- Purpose: keeps two aluminium parts of a hanging camera head apart where a bolt draws them together, so that the bolt can be fully tightened.
- The lower part's top face is the datum; the upper part's flat underside is at 36 mm.
- An M8 bolt runs through on the axis, tightened to 10 kN; both faces have 9 mm or smaller holes there.
- The lower face is flat only to 8 mm from the axis on its outer side.
- A round shell stands 14.9 mm from the axis on the inner side, and is also 36 mm high.
- Outdoors and in view.
- Four to a head, 80 a year.

The bolt's 10 kN has to pass through this piece, so what counts is the area of its end faces. The flat below ends 8 mm from the axis, which allows 16 mm across. I use all of it, with a 9 mm bore for the M8 bolt.

With 0.5 mm chamfers inside and out, each end bears on a ring from 10 to 15 mm, 98 mm². That is 102 MPa, well within aluminium 6061-T6, and the neighbours are of aluminium too. The shell on the inner side stays 6.9 mm away.

The length is 36 mm, the same as the shell's. All four must match closely, or the bolts would pull the upper part out of level. A plain tube turned and faced from bar does that cheaply, and black anodising suits it to the weather.

The part in build123d (millimetres):

```python
"""Neck upright."""

import math
from build123d import *

CLEARANCE = {3: 3.4, 4: 4.5, 5: 5.5, 6: 6.6, 8: 9, 12: 13.5}
LEAD_IN = 0.5  # chamfer inside and out at both ends


def outline(corners):
    """A flat figure through corners (x, y), or (x, y, radius) where one is rounded."""
    with BuildSketch() as figure:
        Polygon(*[c[:2] for c in corners], align=None)
        for x, y, radius in (c for c in corners if len(c) == 3):
            fillet(figure.vertices().sort_by_distance((x, y, 0))[0], radius)
    return figure.sketch


def chamfered(profile):
    """The points of a turned profile whose corners are (radius, z), or (radius, z, chamfer)."""
    points = []
    for before, corner, after in zip(profile[-1:] + profile[:-1], profile, profile[1:] + profile[:1]):
        for other in (before, after) if len(corner) == 3 else (None,):
            share = corner[2] / math.dist(corner[:2], other[:2]) if other else 0
            points.append(tuple(c + (o - c) * share for c, o in zip(corner[:2], other or corner)))
    return points


def section(profile):
    """A turned profile as the sketch that is revolved about Z."""
    return Plane.XZ * outline(chamfered(profile))


def ring(bore, outside, low, high, edge=0):
    """The profile of a plain ring or tube."""
    return [c + ((edge,) if edge else ()) for c in ((bore / 2, low), (outside / 2, low), (outside / 2, high), (bore / 2, high))]


NECK_HIGH = 36
UPRIGHT_D = 16
NECK_UPRIGHT_PROFILE = ring(CLEARANCE[8], UPRIGHT_D, 0, NECK_HIGH, LEAD_IN)

with BuildPart() as upright:
    revolve(section(NECK_UPRIGHT_PROFILE), Axis.Z)

result = upright.part
```
